Stray fields from nearby motors and cables upset the magnetic angle sensor on our encoder board. Cover the board from behind and all round.

z = 0 is the flat foot of the board's plastic carrier, about 62 mm across; 90° is up. The carrier's ring is 41.4 mm outside and rises to z = 12.5. The tallest part on the board, a connector, reaches z = 16. Its plug, 10.1 mm wide and between z = 13.1 and 16, is pushed in from above, at 90°, after your part is on. Three M3 screws with 5.5 mm heads, on a 54 mm circle at 90°, 210° and 330°, go through your part and the carrier's foot. The encoder cover leaves a space 65 mm across and 27 mm high. It gets to about 100 °C in there, dry. 10,000 a year.

Soft steel draws the field into itself, so this is a drawn cup of 0.8 mm DC01, zinc plated against rust. A cup has no seam for the field to cross, and the volume pays for the draw tools.

The inside is 42 mm, 0.3 mm a side over the carrier's ring. It is 20 mm deep, which leaves 4 mm above the connector. A flange of 61.6 mm rests on the carrier's foot and has three 3.4 mm holes for the screws.

The radius at the foot of the wall is 1.6 mm outside. It ends at radius 23.4 mm, and the screw heads begin at 24.25, so they sit flat.

One window, 13 x 5 mm and centred at z = 14.4 on the upper side, lets the plug in. It is kept little bigger than the plug because every opening lets some field through.

CAD program (FreeCAD, mm):

```python
"""Magnetic shield."""

import math
import FreeCAD as App
import Part
from FreeCAD import Vector

CLAMP_PCD = 54
CARRIER_ANGLES = (90, 210, 330)
SHIELD_T, SHIELD_BORE, SHIELD_H, SHIELD_D, SHIELD_TOP_R, SHIELD_FOOT_R = 0.8, 42, 20, 61.6, 2.5, 1.6
WINDOW, WINDOW_Z = (13, 5), 14.4
CLEAR = {3: 3.4, 4: 4.5, 5: 5.5}


def polar(r, angle):
    return r * math.cos(math.radians(angle)), r * math.sin(math.radians(angle))


def around(pcd, angles):
    return [polar(pcd / 2, a) for a in angles]


CARRIER_HOLES = around(CLAMP_PCD, CARRIER_ANGLES)


def shield_form(t):
    """The half section of the magnetic shield's inner (t = 0) or outer (t = SHIELD_T) face, from the axis to the rim."""
    r = SHIELD_BORE / 2 + t
    top = SHIELD_H + t
    top_r = SHIELD_TOP_R + t
    foot_r = SHIELD_FOOT_R + SHIELD_T - t

    def arc_point(x, z, radius, angle):
        dx, dz = polar(radius, angle)
        return Vector(x + dx, 0, z + dz)

    top_start, top_end = Vector(r - top_r, 0, top), Vector(r, 0, top - top_r)
    foot_start, foot_end = Vector(r, 0, t + foot_r), Vector(r + foot_r, 0, t)
    return [
        Part.LineSegment(Vector(0, 0, top), top_start).toShape(),
        Part.Arc(top_start, arc_point(r - top_r, top - top_r, top_r, 45), top_end).toShape(),
        Part.LineSegment(top_end, foot_start).toShape(),
        Part.Arc(foot_start, arc_point(r + foot_r, t + foot_r, foot_r, 225), foot_end).toShape(),
        Part.LineSegment(foot_end, Vector(SHIELD_D / 2, 0, t)).toShape(),
    ]


rim = Part.LineSegment(Vector(SHIELD_D / 2, 0, 0), Vector(SHIELD_D / 2, 0, SHIELD_T)).toShape()
axis = Part.LineSegment(Vector(0, 0, SHIELD_H + SHIELD_T), Vector(0, 0, SHIELD_H)).toShape()
profile = Part.Wire(shield_form(0) + [rim] + shield_form(SHIELD_T)[::-1] + [axis])
shield = Part.Face(profile).revolve(Vector(0, 0, 0), Vector(0, 0, 1), 360)

holes = [Part.makeCylinder(CLEAR[3] / 2, 3 * SHIELD_T, Vector(x, y, -SHIELD_T)) for x, y in CARRIER_HOLES]

window = Part.makeBox(WINDOW[0], SHIELD_D / 2, WINDOW[1], Vector(-WINDOW[0] / 2, 0, WINDOW_Z - WINDOW[1] / 2))
window = window.makeFillet(1, [e for e in window.Edges if abs(e.Length - SHIELD_D / 2) < 0.01])

for tool in holes + [window]:
    shield = shield.cut(tool)

result = shield
Part.show(result)
```
